- Seals the screw cap of a centrifuge bucket, so that a tube broken inside can't spread aerosol.
- Datum: bucket axis; z 0 is the bucket's rim.
- Rim: flat from a radius of 50.8 to 55 mm.
- Cap: a flat ceiling over the rim from radius 50.9 to 56 mm, at z 2.6 when screwed home. The wall there is 56 mm in radius, and the crests of the cap's thread stand inward just below.
- The seal stays in the cap when it is taken off, and can be pulled out for cleaning.
- A hand closes the cap, with about 2.5 Nm.
- Autoclaved at 121 °C with the bucket; wiped with ethanol.
- Four per machine, 2,400 a year.

Steam at 121 °C, again and again, asks for silicone, and a plain ring without undercuts moulds simply.

The hand's 2.5 Nm is the limit. A flat ring would press on the whole 4.2 mm of the rim. I put a narrow bead under it instead: 1 mm high, 1.4 mm wide at its root and 0.3 mm at its tip. It runs at a radius of 52.9 mm, the middle of the rim, so a cap slightly off centre still seals.

Free, the ring is 3 mm high over the bead. The gap is 2.6 mm, so it is squeezed by 0.4 mm, or 13%, nearly all of it in the bead.

The body above is 2 mm thick and fills the cap's ceiling. Its outside radius of 56.04 mm is a touch over the cap's 56, and the thread's crests catch it from below. So it stays put without adhesive, and a fingernail gets it out.

The model, in build123d:

```python
"""Cap seal, drawn free. Here z 0 is the bead's tip, not the bucket's rim: the cap's ceiling, 2.6 above the rim, is at z 3."""

from build123d import *

BUCKET_BORE = 50.3
THREAD_R = 56
SEAL_T = 3


def outline(points):
    """A flat face through corners (u, v) or (u, v, radius)."""
    face = Face(Wire.make_polygon([p[:2] for p in points]))
    for u, v, radius in (p for p in points if len(p) == 3):
        face = face.fillet_2d(radius, [face.vertices().sort_by_distance((u, v, 0))[0]])
    return face if face.normal_at().Z > 0 else -face


def turned(points):
    """A solid of revolution about Z through corners (r, z) or (r, z, radius)."""
    with BuildPart() as part:
        with BuildSketch(Plane.XZ):
            add(outline(points))
        revolve(axis=Axis.Z)
    return part.part


inner, outer, bead = BUCKET_BORE + 0.6, THREAD_R + 0.04, BUCKET_BORE + 2.6

result = turned([(inner, SEAL_T), (inner, 1), (bead - 0.7, 1), (bead - 0.15, 0), (bead + 0.15, 0), (bead + 0.7, 1), (outer, 1), (outer, SEAL_T)])
```
